Each driven finger of our hand exoskeleton has a lever that needs a fixed pivot on the hand plate. Please design that bracket; we build 96 a year. All sizes are from the pivot axis.

- Lever: 5.4 mm thick, hub 8.4 mm across. It turns on a 4.7 mm barrel, 10.7 mm long under a 5.5 mm hexagon head, closed by an M3 button screw. At the open hand its heel, 2.8 mm below the axis and reaching 8.4 mm behind it, must land on a stop with about 80 N.
- Actuator nose: 8.6 mm square, ending 5 mm behind the axis. Its centre dips from 13.6 to 17.2 mm below. The clevis on its rod swings back to 4.3 mm behind. The actuator's body, 15 mm wide, starts 15.5 mm behind the axis. As the finger closes, its underside dips to 21.8 mm below and its upper front edge tips forward to 13.8 mm behind, about level with the axis.
- Plate: flat seat 23.4 mm below, which may be recessed 2 mm, but not close to its front edge, which runs askew: from 4 mm ahead of the axis at the index finger to 2 mm behind it at the little finger. Two M3 screws come up 10 mm behind the axis, 8 mm apart.
- Width available: 16 mm.

The pivot carries 66 N towards the elbow with 37 N upwards, and the reverse.

The actuator has to pass under the pivot, so the bracket becomes two posts with a window between them. The window is 9.4 mm wide, and its floor falls away at the front, where the nose dips lowest.

Above it a fork 6 mm wide takes the lever with 0.3 mm a side. The 4.7 mm deep bridge left between fork and window is the lever's stop.

Each post is 2.8 × 10 mm at its foot. The worst load gives (66 × 21.4 + 37 × 9.5) / 93 mm³ + 37 / 56 mm², about 20 MPa, with an estimated peak of 30 MPa still to be tested. Printed PETG takes 35 MPa along its layers but only half that across them, so the bracket is printed solid on its side and the cheeks are then drilled in line. Even so the peak has only 5 MPa in hand, so a bracket must pass that test, over repeated grips, before any is worn.

A tenon 13 mm long and 2 mm deep, as wide as the bracket, takes the thrust in the plate. It starts 6 mm behind the axis and its front corners are cut, which spares the plate's edge. Two heat-set inserts take the screws. Pockets in the cheeks sink the screw's head and the barrel's hexagon.

The part in FreeCAD (millimetres):

```python
"""Knuckle bracket."""

import math
import FreeCAD as App
import Part
from FreeCAD import Vector

HEX_POCKET = 5.8
INSERT_D, INSERT_L = 4, 4
LEAD_IN = 0.3
LEVER_T = 5.4
LEVER_HUB_R = 4.2
LEVER_SOLE = -2.8
FORK_GAP = LEVER_T + 0.6
EYE_D = 4.8
BARREL_L = 10.7
END_PLAY = 0.2
BRACKET_W, BRACKET_R = 15, 5.3
POST_FRONT, POST_REAR, WINDOW_W, WINDOW_TOP = 4.5, 14.5, 9.4, -7.5
FLOOR_TOP, FLOOR_SEAT, FOOT_FRONT = -21.4, -23.4, 2.5
HEAD_POCKET = 1.8
PIVOT_HEAD = BRACKET_W / 2 - HEAD_POCKET + END_PLAY
TENON_END = 19
TENON_SEAT = FLOOR_TOP - INSERT_L
TENON_TOP = FLOOR_TOP - 1
TENON_FRONT, TENON_CORNER, TENON_BLEND = 6, 2.5, 6  # set back, with its corners cut and blended, so that the mortise spares the plate's front edge
BRACKET_SCREW, BRACKET_PITCH = 10, 8  # a screw beside each post, so that the floor isn't bent across its layers


def sin(a):
    return math.sin(math.radians(a))


def cos(a):
    return math.cos(math.radians(a))


def tan(a):
    return math.tan(math.radians(a))


def polar(r, angle, centre=(0, 0)):
    """A point at that angle from straight up, towards the first axis."""
    return (centre[0] + r * sin(angle), centre[1] + r * cos(angle))


def xz(x, z):
    return Vector(x, 0, z)


def tangent_arc(start, end, tangent):
    """An arc that leaves its start along a unit tangent."""
    chord = end - start
    bisector = tangent + chord / chord.Length
    middle = start + bisector * (chord.Length / bisector.Length ** 2)
    return Part.Arc(start, middle, end).toShape()


def prism(wire, width):
    """A profile in the XZ plane, extruded evenly to both sides."""
    face = Part.Face(wire)
    face.translate(Vector(0, -width / 2, 0))
    return face.extrude(Vector(0, width, 0))


def polygon(*points):
    return Part.makePolygon([xz(*p) for p in points + points[:1]])


def bore(d, depth, lead=LEAD_IN):
    """A hole from z = 0 down, with a lead-in."""
    hole = Part.makeCylinder(d / 2, depth, Vector(0, 0, -depth))
    return hole.fuse(Part.makeCone(d / 2, d / 2 + lead, lead, Vector(0, 0, -lead)))


def hexagon(af, z):
    """Outline of a hexagon at that height."""
    r = af / 2 / cos(30)
    return Part.makePolygon([Vector(r * cos(60 * i), r * sin(60 * i), z) for i in range(6)] + [Vector(r, 0, z)])


def hex_pocket(depth):
    """A hexagon from z = 0 down, with a lead-in."""
    lead = Part.makeLoft([hexagon(HEX_POCKET, -LEAD_IN), hexagon(HEX_POCKET + 2 * LEAD_IN, 0)], True, True)
    pocket = Part.Face(hexagon(HEX_POCKET, -depth)).extrude(Vector(0, 0, depth))
    return pocket.fuse(lead)


def ease_fork(part, gap, r):
    """Lead-ins on the round ends of a fork's cheeks."""
    edges = [e for e in part.Edges
             if isinstance(e.Curve, Part.Circle)
             and abs(abs(e.CenterOfMass.y) - gap / 2) + abs(e.Curve.Radius - r) < 0.01]
    return part.makeChamfer(LEAD_IN, edges)


def place(tool, x, y, z, turn):
    """Put a tool at a point, turned about the X axis."""
    placement = App.Placement(Vector(x, y, z), App.Rotation(Vector(1, 0, 0), turn))
    return tool.transformed(placement.toMatrix())


def near(tool, x, z, y):
    """On a face that looks towards +y."""
    return place(tool, x, y, z, -90)


def far(tool, x, z, y):
    """On a face that looks towards -y."""
    return place(tool, x, y, z, 90)


def tenon(inset, z):
    """Plan of a bracket's tenon, or of what lies so far inside it."""
    r = TENON_BLEND - inset
    x = TENON_FRONT + TENON_BLEND
    y = BRACKET_W / 2 - TENON_CORNER - TENON_BLEND * tan(22.5)
    corner = TENON_FRONT + TENON_CORNER + inset * tan(22.5)
    end = TENON_END - inset
    side = BRACKET_W / 2 - inset
    left = [Vector(*polar(r, a, (x, y)), z) for a in (-90, -67.5, -45)]
    right = [Vector(*polar(r, a, (x, -y)), z) for a in (-135, -112.5, -90)]
    outline = [left[2], Vector(corner, side, z), Vector(end, side, z), Vector(end, -side, z), Vector(corner, -side, z), right[0]]
    edges = [Part.Arc(*left).toShape()]
    edges += [Part.LineSegment(a, b).toShape() for a, b in zip(outline, outline[1:])]
    edges += [Part.Arc(*right).toShape(), Part.LineSegment(right[2], left[0]).toShape()]
    return Part.Wire(edges)


crown = xz(*polar(BRACKET_R, 40))
throat = xz(*polar(BRACKET_R, -160))
posts = [xz(POST_REAR, -20), xz(POST_REAR, FLOOR_SEAT), xz(FOOT_FRONT, FLOOR_SEAT), xz(FOOT_FRONT, FLOOR_TOP - 0.6), xz(POST_FRONT, FLOOR_TOP + 1.4), xz(POST_FRONT, -12)]
profile = [Part.Arc(throat, xz(-BRACKET_R, 0), crown).toShape(), tangent_arc(crown, posts[0], xz(cos(40), -sin(40)))]
profile += [Part.LineSegment(a, b).toShape() for a, b in zip(posts, posts[1:])]
profile.append(tangent_arc(posts[-1], throat, xz(0, 1)))
bracket = prism(Part.Wire(profile), BRACKET_W)

# tenon in the plate, with a lead-in of 30 degrees round the lowest face
lead_top = TENON_SEAT + LEAD_IN / tan(30)
foot = Part.makeLoft([tenon(LEAD_IN, TENON_SEAT), tenon(0, lead_top)], True, True)
stem = Part.Face(tenon(0, lead_top)).extrude(Vector(0, 0, TENON_TOP - lead_top))
bracket = bracket.multiFuse([stem, foot]).removeSplitter()

# window for the actuator's nose, which dips as the finger closes
window = polygon((-20, WINDOW_TOP), (-20, FLOOR_TOP - 0.8), (POST_FRONT, FLOOR_TOP - 0.8), (BRACKET_SCREW - 1.8, FLOOR_TOP), (POST_REAR + 1, FLOOR_TOP), (POST_REAR + 1, WINDOW_TOP))
bracket = bracket.cut(prism(window, WINDOW_W))

# fork for the lever; the bridge that is left is its stop
fork = polygon((-20, -10), (LEVER_HUB_R + 0.8, -10), (LEVER_HUB_R + 0.8, LEVER_SOLE), (20, LEVER_SOLE), (20, 10), (-20, 10))
bracket = bracket.cut(prism(fork, FORK_GAP)).removeSplitter()
bracket = ease_fork(bracket, FORK_GAP, BRACKET_R)

bracket = bracket.cut(near(bore(EYE_D, BRACKET_W), 0, 0, BRACKET_W / 2))
bracket = bracket.cut(near(bore(6.2, HEAD_POCKET, 0.1), 0, 0, BRACKET_W / 2))
bracket = bracket.cut(far(hex_pocket(BRACKET_W / 2 + PIVOT_HEAD - BARREL_L), 0, 0, -BRACKET_W / 2))
for side in (-1, 1):
    bracket = bracket.cut(place(bore(INSERT_D, INSERT_L + 0.5), BRACKET_SCREW, side * BRACKET_PITCH / 2, TENON_SEAT, 180))

result = bracket
Part.show(result)
```
